Operators read and set two vacuum gauges at this rack instrument, whose front panel is wanted. Sizes are from its centre, right and up positive.

- Its place in the rack is 482.6 wide and 133.35 high, with other panels alongside. M5 threads lie at ±232.55 across and ±28.6 up.
- Four push buttons at -169 across, heights 26, 11.5, -3 and -17.5: bodies 27.8 x 9.8, bezels 35 x 14.
- Two meters at (-93, 5) and (83, 5): bodies 59.8 x 41.8.
- Buttons and meters snap in from the front; their barbs lock 3 behind the bezel.
- Two potentiometers with M10 bushes at (5, 5) and (171, 5).
- An aluminium tray of about 0.7 kg, with a circuit board, is joined to the back for good and hangs from the panel.
- Indoors. 25 a year.

The controls decide the thickness here: their barbs lock 3 mm behind the bezel, so the panel is 3 mm sheet. It is 5052 aluminium because the tray behind is aluminium too and can be welded straight on. Laser cutting suits 25 a year, as the eight control openings need no punches. Tray and panel are painted together.

The outline is 481.8 x 132.55, which is 0.8 less than the rack place each way, so that neighbouring panels don't touch. The four rack holes are 5.5 for M5.

Button openings are 28 x 10 and meter openings 60 x 42, each 0.1 clear of the body on every side, so the barbs have an edge to catch. With the buttons 14.5 apart, 4.5 mm of metal stays between their openings, and the bezels hide all but 0.5 of it. The potentiometers' bushes pass 10.2 holes.

The model, in FreeCAD:

```python
"""Ion gauge panel."""

import FreeCAD as App
import Part
from FreeCAD import Vector

RACK_W, RACK_U, PANEL_T, PANEL_GAP = 482.6, 44.45, 3, 0.8
RACK_HOLE_IN, RACK_HOLE_PITCH = 8.75, 57.15


def corners(w, h, at=(0, 0)):
    return [(at[0] + i * w / 2, at[1] + j * h / 2) for i, j in ((-1, -1), (1, -1), (1, 1), (-1, 1))]


def block(w, h, start, end, at=(0, 0)):
    return Part.makeBox(w, h, end - start, Vector(at[0] - w / 2, at[1] - h / 2, start))


def holes(d, start, end, at=((0, 0),)):
    return [Part.makeCylinder(d / 2, end - start, Vector(u, v, start)) for u, v in at]


def rack_holes(width, pitch=RACK_HOLE_PITCH, at=(0, 0)):
    return corners(width - 2 * RACK_HOLE_IN, pitch, at)


CUTOUT = {"Black knob": 10.2, "Push button": (28, 10), "Gauge meter": (60, 42)}
LAYOUT = {
    "Ion gauge panel": {"Push button": [(-169, 26 - 14.5 * k) for k in range(4)], "Gauge meter": [(-93, 5), (83, 5)], "Black knob": [(5, 5), (171, 5)]},
}


def cutouts(panel, t):
    tools = []
    for kind, points in LAYOUT[panel].items():
        if isinstance(CUTOUT[kind], tuple):
            for at in points:
                tools.append(block(*CUTOUT[kind], -t, 0, at))
        else:
            tools += holes(CUTOUT[kind], -t, 0, points)
    return tools


name = "Ion gauge panel"
width = RACK_W
units = 3
pitch = RACK_HOLE_PITCH

height = units * RACK_U - PANEL_GAP
part = block(width - PANEL_GAP, height, -PANEL_T, 0)
upright = [e for e in part.Edges if e.BoundBox.ZLength > PANEL_T / 2]
part = part.makeFillet(1, upright)
part = part.cut(holes(5.5, -PANEL_T, 0, rack_holes(width, pitch)) + cutouts(name, PANEL_T))

result = part
Part.show(result)
```
